The stem of a small gas valve is put in from above, and something has to keep it there. Heights are from the top of the valve's neck, positive upwards.

- Neck: brass, 10 mm outside, tapped M8x0.5 for 4.2 mm from the top.
- Stem: 6 mm shaft, with a 7.3 mm collar whose top lies at -3.6. It must turn freely under this part with about 0.1 mm of end play.
- Lever: sweeps over the neck with its underside at +1.7.
- Gas at the 150 kPa test pushes the stem up with 5 N.
- A shove on the lever at its stop loads the stem sideways with 720 N at +2.8; this part steadies the shaft.
- It must not loosen as the stem turns, and must go in with an ordinary tool.
- Needed: 10,000 a year, for outdoor use.

The end play should not depend on how far the fitter turns, so the part has a head that seats on the neck. Its threaded end then always stops at -3.5, 0.1 mm above the collar. Tightened to 2 N m, the head locks the thread with about 1.25 kN, and the turning stem does not carry it round.

The head is a 3/8 inch hexagon, 9.525 mm, for a common socket. It is 1.5 mm high, which leaves 0.2 mm under the lever.

A 6.1 mm bore guides the 6 mm shaft over the full 5 mm. The 720 N side load averages 720 / (6 × 5) = 24 MPa there, with more at the upper edge. The same bore is too small for the 7.3 mm collar, so gas cannot blow the stem out.

The thinnest wall, 0.6 mm, is at the relief under the head. Tightening stresses it to about 100 MPa, and the side load adds a mean shear of about 60 MPa; half-hard bar yields near 300. Brass C360 hexagon bar gives the flats, and the rest is turned.

CAD program (FreeCAD, mm):

```python
"""Gland. Tightened to 2 N m on the neck's top; the stem's collar then has 0.1 of end play under it.

Z = 0 is the threaded end, and Z points up; the neck's top is at Z = 3.5.
"""

import math

import FreeCAD as App
import Part
from FreeCAD import Vector

edge_break = 0.3
gland_m = 8
gland_l = 3.5
gland_relief = 1.1
gland_af = 9.525
gland_head_h = 1.5
gland_bore = 6.1
gland_root_d = 7.3

r, root, relief = gland_m / 2, gland_root_d / 2, gland_l - gland_relief

corner_r = gland_af / 2 / math.cos(math.pi / 6)
corners = [
    Vector(corner_r * math.cos(i * math.pi / 3), corner_r * math.sin(i * math.pi / 3), gland_l)
    for i in range(6)
]
head = Part.Face(Part.makePolygon(corners + corners[:1])).extrude(Vector(0, 0, gland_head_h))

lead_in = Part.makeCone(root, r, edge_break)
shank = Part.makeCylinder(r, relief - edge_break, Vector(0, 0, edge_break))
neck = Part.makeCylinder(root, gland_relief, Vector(0, 0, relief))
bore = Part.makeCylinder(gland_bore / 2, gland_l + gland_head_h + 2, Vector(0, 0, -1))

gland = head.multiFuse([neck, shank, lead_in]).cut(bore).removeSplitter()

result = gland
Part.show(result)
```
